A drone's landing leg hangs from a 10 mm square tube arm, held at two places by a shoe below the arm and this cap above it. Measured from the arm's centreline, the shoe ends 0.5 mm below it and has two M3 threads, 9.5 mm to either side. On one arm a flat 2 mm bracket is held under the same screws, on top of the cap. In a hard landing the foot is pushed up with about 145 N, and the leg levers on its two fixings, so that the inner cap is pulled down on to the tube with 440 N. The tube must not be drilled, and the cap must come off for an arm change. Each craft has eight caps, so 800 a year.

The tube stays whole if the cap simply bridges it. That shape is constant along the arm, so I have it extruded in 6063-T6, saw it into 14 mm lengths and drill two 3.4 mm holes in a jig, 19 mm apart.

The section is 26 mm wide. Its slot is 10.3 mm wide, 0.15 mm of play on each side of the tube, and the roof over the tube is 4 mm thick. With 220 N in each screw and the load spread over the tube's width, the roof sees 220 × 7 = 1,540 N mm on a 14 × 4 mm section, about 41 MPa. That is the landing alone; tightening bends the same roof, and harder. At 0.6 N m an M3 screw pulls with about 1,000 N, which makes 188 MPa, more than the 170 MPa at which 6063-T6 may yield. So the screws are tightened to 0.3 N m only, with thread-locker: 500 N each, and with the landing on top at most 720 × 7 = 5,040 N mm, or 135 MPa. The cheeks stop 0.5 mm above the centreline, which leaves 1 mm to the shoe, so the screws always tighten on the tube and never metal to metal. The top is flat for the bracket, and its two corners are rounded by 0.6 mm.

CAD program (CadQuery, mm):

```python
"""Clamp cap."""

import cadquery as cq

M3_HOLE = 3.4
TUBE = 10
CLAMP_WIDTH, CLAMP_LENGTH, CLAMP_H, CLAMP_GAP, CLAMP_SCREWS, CLAMP_PLAY = 26, 14, 9, 1, 19, 0.15


def mirrored(points):
    return [(-y, z) for y, z in points[::-1]]


def clamp_section():
    """Half a clamp across the arm, lying above it."""
    half = [(TUBE / 2 + CLAMP_PLAY, TUBE / 2), (TUBE / 2 + CLAMP_PLAY, CLAMP_GAP / 2), (CLAMP_WIDTH / 2, CLAMP_GAP / 2), (CLAMP_WIDTH / 2, CLAMP_H)]
    return cq.Workplane("YZ").polyline(half + mirrored(half)).close()


cap = (
    clamp_section()
    .extrude(CLAMP_LENGTH / 2, both=True)
    .edges("|X and >Z")
    .fillet(0.6)
    .faces(">Z")
    .workplane(origin=(0, 0, CLAMP_H))
    .pushPoints([(0, -CLAMP_SCREWS / 2), (0, CLAMP_SCREWS / 2)])
    .hole(M3_HOLE)
)

result = cap
```
